Design the rubber of a suction pad that holds glass on a lifter, four to a lifter and 2,400 a year. It is carried by an aluminium disc 15 mm thick: the 9 mm nearest the glass are 192 mm in diameter, the rest 178 mm. A mount may come down onto the disc's back face, so rubber must not stand above it. Air leaves through a port 60 mm off centre, behind a 20 mm wire screen 1 mm thick. At 54 kPa of vacuum each pad needs at least 3.5 kN of suction, and it carries 0.88 kN along the glass by friction. The vacuum can reach 64 kPa. Neighbouring pads may stand 415 mm apart, centre to centre. Panes may be dusty, and the work is outdoors.

Suction fixes the sealing diameter. A 300 mm pad with a 2 mm wide lip seals at 296 mm, and 0.0688 m² × 54 kPa gives 3.7 kN. Natural rubber is soft enough to follow the glass and is moulded directly onto the disc. Plain natural rubber does not suit outdoor work: ozone and sunlight crack it where it is bent, and a cracked lip leaks. The compound therefore contains carbon black against sunlight and the antiozonant 6PPD against ozone. It contains no wax, which would bloom on the face and let the glass slip. 6PPD also comes to the surface and can mark glass, so the face is wiped clean before use. It is used up in time, and a pad whose lip shows cracks must be replaced.

The rubber closes over the disc's 192 mm flange with 5 mm of cover, so the joint does not rely on the bond alone. Its back ends 1 mm below the disc's, which lets the mount land on metal.

The skirt thins from about 16 mm at its root to 4 mm near the lip and can bend flat. The lip stands 6 mm ahead of three ring-shaped treads, so it seals first. The treads, 8 mm wide and 2 mm high, then carry the glass. Six radial gaps of 6 mm let air cross them. The port and its 20 mm screen recess lie between two rings, where no tread can cover them.

The part in build123d (millimetres):

```python
"""Pad, moulded in natural rubber with carbon black and the antiozonant 6PPD, without wax."""

from build123d import *

BASE = (Align.CENTER, Align.CENTER, Align.MIN)
PAD_D, PAD_LIP, PAD_BACK_D, PAD_BACK, PAD_FACE = 300, 2, 222, 27, 8
PAD_RIM_W, PAD_RIM_H, PAD_SHOULDER, PAD_LEAN = 4, 5.5, 3.5, 1
TREAD_RADII, TREAD_W, TREAD_H, TREAD_GAP = (25, 80, 102), 8, 2, 6
BACKING_D, BACKING_T, BACKING_TOP = 178, 15, 28
KEY_D, KEY_T = 192, 9  # the rubber closes over this flange of the backing
PORT_OFFSET, PORT_D, SCREEN_D, SCREEN_RECESS = 60, 14, 20, 2


def round_step(d, start, end, mode=Mode.ADD):
    with Locations((0, 0, start)):
        Cylinder(d / 2, end - start, align=BASE, mode=mode)


def rim(piece, d, z):
    """The circular edge of that diameter at that height."""
    return [e for e in piece.edges().filter_by(GeomType.CIRCLE) if abs(e.radius - d / 2) < 1e-4 and abs(e.arc_center.Z - z) < 1e-4]


def ring_section(outer, bore, plane=Plane.XY):
    with BuildSketch(plane) as section:
        Circle(outer / 2)
        Circle(bore / 2, mode=Mode.SUBTRACT)
    return section.sketch


def half_section(*points):
    """An outline of (radius, z), to be revolved about z."""
    with BuildSketch(Plane.XZ) as section:
        Polygon(*points, align=None)
    return section.sketch


def pad_outline():
    """The rubber's half section, from the face's middle round the lip to the back."""
    lip, back = PAD_D / 2, PAD_BACK_D / 2
    rim_bead = [(lip, PAD_LIP), (lip - PAD_LEAN, PAD_RIM_H), (lip - PAD_RIM_W, PAD_RIM_H), (lip - PAD_RIM_W - PAD_LEAN, PAD_RIM_H - PAD_LEAN)]
    return [(0, PAD_FACE), (back, PAD_FACE), (lip - PAD_LIP, 0), (lip, 0), *rim_bead, (back + PAD_LEAN, PAD_BACK - PAD_SHOULDER), (back, PAD_BACK), (0, PAD_BACK)]


with BuildPart() as pad:
    revolve(half_section(*pad_outline()), Axis.Z)
    fillet(rim(pad, PAD_BACK_D, PAD_BACK) + rim(pad, PAD_D - 2 * PAD_LEAN, PAD_RIM_H), 1.5)
    with BuildSketch(Plane.XY.offset(PAD_FACE)):  # treads carry the glass and leave the air a way
        for radius in TREAD_RADII:
            add(ring_section(2 * radius + TREAD_W, 2 * radius - TREAD_W))
        with PolarLocations(0, 3, angular_range=180):
            Rectangle(TREAD_GAP, PAD_D, mode=Mode.SUBTRACT)
    extrude(amount=-TREAD_H)
    round_step(BACKING_D, BACKING_TOP - BACKING_T, BACKING_TOP, Mode.SUBTRACT)
    round_step(KEY_D, BACKING_TOP - BACKING_T, BACKING_TOP - BACKING_T + KEY_T, Mode.SUBTRACT)
    with Locations((0, PORT_OFFSET)):
        round_step(PORT_D, PAD_FACE, BACKING_TOP, Mode.SUBTRACT)
        round_step(SCREEN_D, PAD_FACE, PAD_FACE + SCREEN_RECESS, Mode.SUBTRACT)

result = pad.part
```
